This arm carries one motor of a small folding quadcopter and swings 110° about an upright post, 4.8 mm thick at the seat and 5.2 mm at the roof, 10.1 mm above. With the hinge's seat as datum, the motor stands 84 mm out and 6.4 mm up. It is 18 mm across, with three M1.6 holes on a 12 mm circle. Round the post, the arm's end must house a coil spring of 7.9 mm and, on top of it, a detent ring of 8.7 mm with two 2 mm lugs reaching 5.9 mm from the axis. Five thin wires run from the motor and from a 19 × 5 mm light window on each side, 48 mm out, and leave round the post. A cover closes the underside. When open, the forward flank meets a stop 6.5 to 13 mm from the hinge and about 7 mm off the centreline. The motor lifts 1.3 N and may be knocked with 5 N. Yearly need: 100,000.

Wires must go in from the side, so I make the arm a channel, open below and moulded in ABS. It is 9.5 mm wide and 12 mm high, with 1.3 mm walls. The underside steps up near the hinge, where the cover ends, and there the walls grow to about 2 mm. A 5 N knock bends that root, at its lowest section 17 mm from the hinge, with 5 × 67 = 335 N·mm. In two walls 2 mm thick and 6.5 mm high that is 335 / (2 × 2 × 6.5² / 6), or about 12 MPa, which ABS bears: it yields at about 40 MPa.

The root also widens on its forward side to 7 mm off centre, to give the stop a broad face. The stop sees at least 5 × 84 / 10.5 = 40 N.

The hinge end is a ring of 12.6 mm round a hub. Spring and detent drop into a well from above, and two slots across the arm keep the detent from turning. Wires pass between hub and ring, through a wide mouth on the inboard side. The ring is 9.9 mm high, which leaves 0.2 mm of play under the roof.

At the far end a cup 20.6 mm across holds the motor 4 mm deep on a 1.3 mm floor, with a slot for its wires.

The part in build123d (millimetres):

```python
"""Left front arm, along x from the hinge's axis, its forward flank toward -y. The hinge's seat is at z = 29.7."""

import functools
from math import atan2, cos, degrees, hypot, radians, sin, tan
from types import SimpleNamespace as Sizes
from build123d import *

DRAFT = 1.0
GAP = 0.1
LEAD_IN = 0.4
SMALL = Sizes(d=1.4, head=2.7, high=1.15, pilot=1.1, clear=1.6, boss=3.2, recess=3.1)  # tapping screw 1.4
SHORT_SCREW = 4
ARM_W = 9.5
ARM_CHAMFER = (1.9, 3.0)
ARM_WALL, BEAM_WALL, ROOT_WALL = 1.0, 1.3, 2.0
FLARE = [(1, -6.2), (10.5, -7)]  # along and across the front arm
ROOT_PANEL, PANEL_DEPTH = [(3, -7.5), (6.8, -7.5), (8.4, -3), (8.2, -1.6), (3, 3.4)], 0.2
CUP_D, CUP_H, CUP_DEPTH, CUP_FLOOR, BELL_PROUD = 20.6, 12.8, 4, 1.3, 7.4
RING_R, RING_ROOF, HUB_R, RING_MOUTH = 6.3, 1.0, 3.6, 72
FRONT = Sizes(pivot=(33.3, 22.3, 29.7), length=84, open=65.3, fold=110, lean=0, taper=1, post=4.8, spigot=0, collar=0, bell=47.5,
              ramp=(17, 21), step=(20.5, 24.5), light=48, screws=(31, 66), cup_screws=((5.9, 3.4), (-6, 3.8)), drop=0.8, foot=(0, 4, 8.6, 7.2))
REAR = Sizes(pivot=(-35.6, 26, 12.7), length=70, open=117.9, fold=-112, lean=6, taper=7, post=3.45, spigot=1.8, collar=0.8, bell=32.4,
             ramp=(10, 13.2), step=(12.6, 15), light=35.5, screws=(21, 52), cup_screws=((2.2, 6.4), (2.2, -6.4)), drop=1.2, foot=(4.6, 0, 9.8, 8.6))
for arm in (FRONT, REAR):
    arm.rim = arm.bell - BELL_PROUD
    arm.seat, arm.top, arm.bottom = arm.rim - CUP_DEPTH, arm.rim - arm.drop, arm.rim - CUP_H
    arm.bosses = [*((x, 0) for x in arm.screws), *((arm.length + x, y) for x, y in arm.cup_screws)]
ARM_BOSS_Z = 1.2
HINGE_H = 10.1
HINGE_PLAY = 0.2
COLLAR_D = 6.5
CAM = Sizes(outer=8.7, inner=6.7, t=1.1, lug=2, reach=5.9, leg=3, ridge=(3.35, 5), ridge_w=1.6, ridge_h=0.65, flank=40, click=0.5, stroke=0.6, past=2.5)  # detent
SPRING = Sizes(outer=7.9, wire=0.7, coils=1.25, free=6.5, fitted=3.7)
CAM_Z = HINGE_H + CAM.click - CAM.ridge_h - CAM.t
WELL_Z = CAM_Z - SPRING.fitted
LENS_L = 19
LENS_H = 5
LENS_R = 1.5
MOTOR = Sizes(d=18, high=CUP_DEPTH + BELL_PROUD, ring_z=4.3, ring_t=0.5, cap_t=1.0, holes=12, screw=1.6, base_t=2.2, tube=5, tube_z=8.6,
              stator=15, stack=3, stack_z=5.2, teeth=9, poles=12, shaft=1.5, post=5, post_h=3, windows=6)
MOTOR_LOBES = (0, 120, 240)
ARM_PLUG = Sizes(poles=5, pitch=2, w=11.2, h=2, deep=5.4, nose=3.6, head=1)
FRONT.socket, REAR.socket, ARM_PINS_IN = (43.5, 17), (-35.5, 12.8), 0.8  # of the socket that the wires plug into; the arm's shape doesn't use them


def way(angle, length=1.0):
    return Vector(length * cos(radians(angle)), length * sin(radians(angle)))


def slope(angle):
    return tan(radians(angle))


def inset(points, by):
    """The closed outline moved inward."""
    turn = 1 if sum(a[0] * b[1] - a[1] * b[0] for a, b in zip(points, [*points[1:], points[0]])) > 0 else -1
    out = []
    for a, b, c in zip([points[-1], *points], points, [*points[1:], points[0]]):
        n, m = (Vector(p[1] - q[1], q[0] - p[0]).normalized() * turn for p, q in ((a, b), (b, c)))
        out.append(tuple(Vector(*b) + (n + m) * (by / (1 + n.dot(m))))[:2])
    return out


def both_sides(half):
    return [*half, *((x, -y) for x, y in reversed(half))]


def outline(points, z=0.0, at=Plane.XY):
    return Wire.make_polygon([at.from_local_coords((u, v, z)) for u, v in points])


def drafted(points, z0, z1, draft=DRAFT, at=Plane.XY):
    """The outline at z0, extruded to z1 and narrowing on the way."""
    if not draft:
        return Solid.extrude(Face(outline(points, z0, at)), at.z_dir * (z1 - z0))
    return Solid.make_loft([outline(points, z0, at), outline(inset(points, abs(z1 - z0) * slope(draft)), z1, at)], ruled=True)


def corners(x0, x1, y0, y1):
    return [(x0, y0), (x1, y0), (x1, y1), (x0, y1)]


def block(x0, x1, y0, y1, z0, z1, draft=0.0, at=Plane.XY):
    return drafted(corners(x0, x1, y0, y1), z0, z1, draft, at)


def peg(x, y, z0, z1, d, draft=0.0, at=Plane.XY):
    """A round of diameter d at z0, narrowing toward z1."""
    foot, high = Plane(at.from_local_coords((x, y, z0)), x_dir=at.x_dir, z_dir=at.z_dir * (z1 - z0)), abs(z1 - z0)
    return Solid.make_cone(d / 2, d / 2 - high * slope(draft), high, foot) if draft else Solid.make_cylinder(d / 2, high, foot)


def cone(x, y, z0, z1, d, at=Plane.XY):
    """A lead-in at 45 degrees: of diameter d at z0, widening toward z1."""
    return peg(x, y, z0, z1, d, -45, at)


def across(profile, y0=-80.0, y1=80.0):
    """A side profile (x, z), extruded from y0 to y1."""
    return drafted(profile, -y0, -y1, 0, Plane.XZ)


def below(line):
    return across([*line, (line[-1][0], -40), (line[0][0], -40)])


def rounded(length, width, r, at):
    with BuildSketch(mode=Mode.PRIVATE) as sketch:
        RectangleRounded(length, width, r)
    return at * sketch.sketch_local.wire()


def hinge_plane(arm):
    """The seat of the left arm's ring: z along the hinge, x half-way through the fold."""
    middle = arm.open + arm.fold / 2
    return Plane(arm.pivot, x_dir=way(middle), z_dir=way(middle - 90, slope(arm.lean)) + Vector(0, 0, 1))


def arm_place(arm, side=1):
    return Location((arm.pivot[0], side * arm.pivot[1], 0), (0, 0, side * arm.open))


def over(plane, z, thick=40.0):
    """All that lies above (thick < 0: below) the height z of a hinge's plane."""
    return block(-35, 35, -35, 35, z, z + thick, at=plane)


def post_d(arm, z):
    return arm.post + 2 * (z + arm.spigot) * slope(arm.taper)


def bore(arm, top, play):
    return peg(0, 0, -arm.spigot, top, arm.post + play, -arm.taper, hinge_plane(arm))


def rear_collar(play=0.0):
    return peg(0, 0, 0, -REAR.collar, COLLAR_D + play, REAR.taper, hinge_plane(REAR))


def arm_hinge_plane(arm):
    return Plane(arm_place(arm).inverse() * hinge_plane(arm).location)


def cam_plane(arm):
    """The hinge's plane, with x along the arm."""
    return Plane(arm_hinge_plane(arm).location * Rot(0, 0, -arm.fold / 2))


def beam(arm, wall=0.0):
    """The arm between ring and cup; with wall, the channel in it."""
    half, (run, rise), lean = ARM_W / 2 - wall, ARM_CHAMFER, (CUP_H - arm.drop - ARM_CHAMFER[1]) * slope(DRAFT)
    edge = [(half + 0.1, arm.bottom - 5.5), (half - lean, arm.top - rise - 0.3 * wall), (half - run + 0.45 * wall, arm.top - wall)]
    root = arm.top - rise - 0.05 - wall
    profile = [(0, 0), (0, root), (arm.ramp[0] + 0.4 * wall, root), (arm.ramp[1] + 0.4 * wall + 1, arm.top + rise / (arm.ramp[1] - arm.ramp[0]) - wall), (100, arm.top + 1), (100, 0)]
    return drafted([*edge, *((-y, z) for y, z in reversed(edge))], -1, arm.length - 6, 0, Plane.YZ) & across(profile)


def under_arm(arm):
    """All that lies under the arm's open side."""
    seat = arm_hinge_plane(arm)
    with BuildPart() as under:
        add(over(seat, 0, -20) & across([(-30, -20), (-30, 40), (arm.step[0] - 4, 40), (arm.step[0] - 4, arm.pivot[2] + 4 * (arm.pivot[2] - arm.bottom) / (arm.step[1] - arm.step[0])), (arm.step[1], arm.bottom), (arm.step[1], -20)]))
        add(block(-30, 110, -30, 30, -20, arm.bottom))
    return under.part


def lens_window(arm, more=0.0):
    return Solid.extrude(Face(rounded(LENS_L + 2 * more, 2 * (LENS_H + more), LENS_R + more, Plane.XZ.offset(-8).location * Pos(arm.light, arm.bottom))), (0, -16, 0))


def arm_room(arm, wall=ARM_WALL):
    """The wires' way from the ring to the cup."""
    seat, middle = arm_hinge_plane(arm), arm_hinge_plane(arm).from_local_coords((0, 0, 6))
    roof = over(seat, WELL_Z - RING_ROOF * wall)
    mouth = [(middle.X, middle.Y), *(tuple(middle + way(180 + a, 9))[:2] for a in (-RING_MOUTH, 0, RING_MOUTH))]
    with BuildPart() as room:
        add(beam(arm, wall * BEAM_WALL))
        root = ARM_W / 2 - wall * ROOT_WALL + 0.1  # thick walls where the cover doesn't close the channel
        add(drafted(both_sides([(-2, root), (arm.step[1] - 1, root), (arm.step[1] + 7, ARM_W / 2), (arm.length, ARM_W / 2)]), arm.bottom - 6, arm.top + 1, 0.6), mode=Mode.INTERSECT)
        add([peg(middle.X, middle.Y, arm.pivot[2] - 3, arm.top + 3, 2 * RING_R + 1), peg(arm.length, 0, arm.seat - CUP_FLOOR * wall, arm.top + 3, CUP_D + 0.5)], mode=Mode.SUBTRACT)
        add(block(0, RING_R + 2, 0.1 - root, root - 0.1, arm.pivot[2] - 3, arm.top, DRAFT).cut(roof) & below([(-20, arm.top - ARM_CHAMFER[1] - 0.3 - wall), (20, arm.top - ARM_CHAMFER[1] - 0.3 - wall)]))
        add([peg(middle.X, middle.Y, arm.pivot[2] - 3, arm.top, 2 * (RING_R - wall) + 0.1, DRAFT).cut(roof), drafted(mouth, arm.pivot[2] - 3, arm.top).cut(roof)])
        add(peg(arm.length, 0, arm.bottom - 2, arm.seat - CUP_FLOOR * wall, CUP_D - 2 * wall + 0.07, DRAFT))
    return room.part


def toward_cup_screw(arm, at):
    return Location((arm.length, 0, 0), (0, 0, degrees(atan2(at[1], at[0]))))


def left_arm(arm):
    seat, z = arm_hinge_plane(arm), arm.pivot[2]
    middle, hub = seat.from_local_coords((0, 0, 6)), seat.from_local_coords((0, 0, 3))
    root, ring_top = arm.top - ARM_CHAMFER[1] - 0.05, HINGE_H - HINGE_PLAY
    with BuildPart() as part:
        add(beam(arm))
        if arm is FRONT:  # the root widens toward its stop, and has a sunk panel
            add(drafted([(FLARE[0][0], -4), *FLARE, (arm.ramp[0], -ARM_W / 2 + 0.3), (arm.ramp[0], -4)], z - 0.2, root, 0.55))
            add(drafted(ROOT_PANEL, root - PANEL_DEPTH, root + 1, 0), mode=Mode.SUBTRACT)
        add(peg(middle.X, middle.Y, z - 2, z + 12, 2 * RING_R + 0.07, DRAFT).cut(over(seat, ring_top)))
        with BuildSketch(Plane.XZ.shift_origin((arm.length, 0, 0))):
            r, lean = CUP_D / 2, CUP_H * slope(0.7)
            Polygon((0, arm.bottom), (r, arm.bottom), (r - lean, arm.rim - 0.3), (r - lean - 0.3, arm.rim), (0, arm.rim), align=None)
        revolve(axis=Axis((arm.length, 0, 0), (0, 0, 1)))
        add(peg(arm.length, 0, arm.seat, arm.rim + 1, MOTOR.d + 0.4, -0.7), mode=Mode.SUBTRACT)
        add([arm_room(arm), lens_window(arm, 0.05)], mode=Mode.SUBTRACT)
        # hub and screw bosses
        add(peg(hub.X, hub.Y, z - 2, z + 12, 2 * HUB_R - 0.07, -DRAFT).cut(over(seat, WELL_Z - 0.5)))
        boss_z, cup_floor = arm.bottom + ARM_BOSS_Z, arm.seat - CUP_FLOOR / 2
        add([peg(x, y, boss_z, cup_floor if y else arm.top - 0.5, SMALL.boss, -0.7) for x, y in arm.bosses])
        add([toward_cup_screw(arm, at) * block(hypot(*at), CUP_D / 2 - 0.7, -1, 1, boss_z + 0.3, cup_floor, -0.7) for at in arm.cup_screws])
        add([peg(x, y, arm.bottom, arm.bottom + SHORT_SCREW + 1, SMALL.pilot) for x, y in arm.bosses], mode=Mode.SUBTRACT)
        add(under_arm(arm), mode=Mode.SUBTRACT)
        if arm is REAR:
            add(arm_place(arm).inverse() * rear_collar())
        # bore, the well of the spring and the slots of the cam's legs, with their lead-ins
        widen = slope(arm.taper)
        add([arm_place(arm).inverse() * bore(arm, HINGE_H, HINGE_PLAY), peg(0, 0, WELL_Z, HINGE_H + 2, CAM.outer + 0.2 - 2 * (CAM_Z - CAM.stroke - WELL_Z) * widen, -arm.taper, seat),
             cone(0, 0, ring_top - LEAD_IN, ring_top + 0.1, CAM.outer + 0.2, seat), cone(0, 0, WELL_Z - LEAD_IN, WELL_Z + 0.1, post_d(arm, WELL_Z - 1) + HINGE_PLAY, seat)], mode=Mode.SUBTRACT)
        half = CAM.lug / 2 + GAP - (CAM_Z - CAM.stroke - WELL_Z) * widen
        add(block(-half, half, -RING_R - 1, RING_R + 1, WELL_Z, HINGE_H + 1, -arm.taper, cam_plane(arm)), mode=Mode.SUBTRACT)
        # motor screws and wire slot
        add([peg(arm.length + v.X, v.Y, arm.seat - 2, arm.seat, MOTOR.screw + 0.2) for v in (way(a, MOTOR.holes / 2) for a in MOTOR_LOBES)], mode=Mode.SUBTRACT)
        add(block(arm.length - 8.2, arm.length - 3.4, -2, 2, arm.seat - 2, arm.seat), mode=Mode.SUBTRACT)
    return part.part


@functools.cache
def make_front_arm_left():
    return left_arm(FRONT)


def poles(s, middle):
    return [middle + s.pitch * (k - (s.poles - 1) / 2) for k in range(s.poles)]


FRONT.pads, REAR.pads = ([(x, arm.socket[1] - ARM_PINS_IN) for x in poles(ARM_PLUG, arm.socket[0])[::step]] for arm, step in ((FRONT, 1), (REAR, -1)))

result = make_front_arm_left()
```
